At the end of each cut the saw's bow has to come to rest at a set height. A post under the bow lands on the head of an adjustable M12 bolt; please design the post.

Sizes are from the hinge axis, with the bow level. The post hangs from a cast iron boss, 238 mm from the axis. The boss is 20 mm across, its face lies 18 mm above the axis, and the iron behind it is solid for 17 mm. The bolt's head is 18 mm across flats, lies 62 mm below the axis and is 5 mm off the post's centre. Down to 20 mm below the axis, the bow's iron leaves the post a width of only 22 mm.

The worst load comes with the balance spring unhooked: 230 N m / 0.238 m = 970 N. Coolant and chips are about. 1,200 a year.

Boss and bolt stand 18 + 62 = 80 mm apart, which is the post's length. The bolt takes up any scatter, so facing to length is accurate enough.

The post is plain 14 mm bright bar, turned only at its ends; free-cutting steel suits that, as the load is small. It would rust in the coolant, so the plain length is painted. It leaves 4 mm on each side in the 22 mm space. A threaded M8 end, 11 mm long, holds it in the boss. The shoulder carries the landing, with 970 / (pi / 4 x (14² - 8²)) = 9 MPa on the iron, and a relief behind the thread lets it seat fully.

A 5 mm cross hole takes a tommy bar for tightening. It lies 12 mm from the lower end, well below the surrounding iron, where the bar can swing. This is the weakest section under the landing load. As the bolt is off centre, the load can come on the rim of the post's 12 mm end face, 6 mm out. That gives 970 / 85 mm² = 11 MPa of compression and, with the hole in line with the offset, 970 x 6 / 125 mm³ = 47 MPa of bending: 58 MPa together, against a yield of about 400 MPa. At one edge of the shoulder the same lever adds 970 x 6 / 241 mm³ = 24 MPa to the 9, and 33 MPa is still little for cast iron.

The model, in OpenSCAD:

```openscad
// Rest post. z = 0 is its shoulder, on the boss's face, and z points down to the bolt.
// REST_Z (the bolt's head) and HINGE's 680 are heights above the floor; REST_SEAT is the boss's face above the hinge axis.

$fn = 96;

REST_Z = 618;
HINGE = [325, -15, 680];
REST_SEAT = 18;
REST_THREAD = 12;
PITCH = 1.25;  // M8
eps = 0.1;

// The (r, z) corners of a thread from its chamfered tip to the relief at its shoulder.
function threaded_end(d, tip, shoulder, pitch) =
    let (
        on = shoulder > tip ? 1 : -1,
        root = d / 2 - 0.8 * pitch,
        slope = 0.8 * pitch * on,
        relief = shoulder - 1.6 * pitch * on
    )
    [[0, tip], [root, tip], [d / 2, tip + slope], [d / 2, relief], [root, relief], [root, shoulder]];

REST_POST_L = HINGE[2] + REST_SEAT - REST_Z;
REST_POST_PROFILE = concat(
    threaded_end(8, 1 - REST_THREAD, 0, PITCH),
    [[7, 0], [7, REST_POST_L - 1], [6, REST_POST_L], [0, REST_POST_L]]
);

difference() {
    rotate_extrude()
        polygon(REST_POST_PROFILE);

    // for a tommy bar
    translate([0, 0, REST_POST_L - 12])
        rotate([0, 90, 0])
            cylinder(d = 5, h = 14 + 2 * eps, center = true);
}
```
